At the top of a valve's stem packing, a screwed retainer presses on soft V-shaped sealing rings. Between them goes one ring, which has to carry the force and keep the seals out of the thread.

Measured down from the retainer's end face:
- the housing's thread ends at 1.0 mm, and a lead-in narrows to the plain 16 mm bore at 3.4 mm;
- the first seal must lie wholly in the plain bore. It turns its grooved face up: an 82° groove, 1.5 mm deep and 2.6 mm wide at its mouth, on a mean diameter of 12.75 mm. Its lips must be spread by the load.

The stem is 9.45 mm and slides 14 mm. The packing force is 260 N. Temperatures reach 160 °C, with traces of water or steam. Yearly need: 6,000.

The ring bridges the threaded mouth of the bore. Its ridge is placed to carry the seal's face 3.5 mm from the retainer, which puts the lips just inside the plain bore that starts at 3.4 mm.

It is turned from PTFE tube, which can touch the sliding stem without scoring it. The 260 N spread over the flat face is about 2 MPa, modest for carbon-filled PTFE.

The ridge is 90°, against the groove's 82°. It therefore bears at the groove's mouth and pushes the lips outward and inward instead of bottoming. Its crest is flattened to 0.6 mm and stops 0.5 mm short of the groove's bottom. The bore is 9.6 mm and the outside 15.9 mm: this leaves the ring room to swell when hot, and leaves the sealing to the lips.

CAD program (build123d, mm):

```python
"""Support ring, drawn upside down: the flat face that meets the retainer is at z = 0, and z runs down the bore toward the seal."""

from math import radians, tan
from build123d import *

PACKING_D = 16
GUIDE_D = 9.5
STEM_D = 9.45
VEE = 1.5
VEE_ANGLE = 82
CREST = 0.3
SUPPORT_RING_T = 3.5


def outline(points):
    """Half section of a round piece from corners (diameter, height) or (diameter, height, corner radius)."""
    with BuildSketch(Plane.XZ) as half:
        Polygon(*[(d / 2, z) for d, z, *_ in points], align=None)
        for d, z, radius in (p for p in points if len(p) == 3):
            fillet(half.vertices().sort_by_distance((d / 2, z, 0))[0], radius)
    return half.sketch


VEE_D, VEE_W = (GUIDE_D + PACKING_D) / 2, VEE * tan(radians(VEE_ANGLE / 2))


def ridge(z, bore, outside):
    """A ridge that carries the next ring's face at the height z."""
    return [(d, z + VEE_W - abs(d - VEE_D) / 2) for d in (outside, VEE_D + 2 * CREST, VEE_D - 2 * CREST, bore)]


RING_BORE, RING_D = STEM_D + 0.15, PACKING_D - 0.1  # room to swell in steam
points = [(RING_BORE, 0), (RING_D, 0), *ridge(SUPPORT_RING_T, RING_BORE, RING_D)]

with BuildPart() as piece:
    revolve(outline(points), Axis.Z)

result = piece.part
```
